The open tail of a 101.6 mm square boom tube needs a cover that keeps spray and grit off an adjusting screw, whose hexagon ends 18 mm inside the tube, and that comes off with a spanner whenever the boom's length is changed. Four M6 nuts sit inside the tube's two side walls, 20 mm from its end and 30 mm above and below its axis, and a lamp cable crosses 5 mm behind the tube's end. It carries no load, and 300 are made a year.

A cover with no load can be the cheapest folded part: one strip of 1.9 mm DC01, bent twice into a U. The back closes the tube, and the two side flanges reach forward over the walls to the nuts.

The cable behind leaves little depth. The back's inner face stands 1 mm off the tube's end and its outer face 2.9 mm, so 2 mm remains to the cable. That 1 mm gap also makes room for the 1 mm inside bend radius, which the tube's square-cut edge would otherwise hit.

The flanges are 36 mm long, so the 6.6 mm holes have about 12 mm of metal in front of them. The U is as tall as the tube. It has no top or bottom flange, which would need corner seams, and the narrow slots there let water drain out.

The part in FreeCAD (millimetres):

```python
"""Boom cap. The origin lies on the tube's axis, 666 mm ahead of its open end; y points forward along the tube, z up."""

import FreeCAD as App
import Part
from FreeCAD import Vector

T2 = 1.9
BEND_R = 2
BOOM = 101.6
BOOM_TAIL = -666
CAP_SCREW_Y, CAP_SCREW_RISE = BOOM_TAIL + 20, 30


def block(half, back, front, r):
    """A block as high as the boom, its two upright back edges rounded to r."""
    box = Part.makeBox(2 * half, front - back, BOOM, Vector(-half, back, -BOOM / 2))
    edges = [e for e in box.Edges if abs(e.CenterOfMass.y - back) < 0.01 and abs(e.CenterOfMass.z) < 0.01]
    return box.makeFillet(r, edges)


half, end = BOOM / 2 + 0.1, BOOM_TAIL - BEND_R / 2
r = 1  # inside the bends
cap = block(half + T2, end - T2, end + 36, r + T2).cut(block(half, end, end + 36, r))

# Each drill passes through both side walls
width = 2 * (half + T2) + 2
drills = [Part.makeCylinder(6.6 / 2, width, Vector(-width / 2, CAP_SCREW_Y, k * CAP_SCREW_RISE), Vector(1, 0, 0))
          for k in (-1, 1)]

result = cap.cut(drills)
Part.show(result)
```
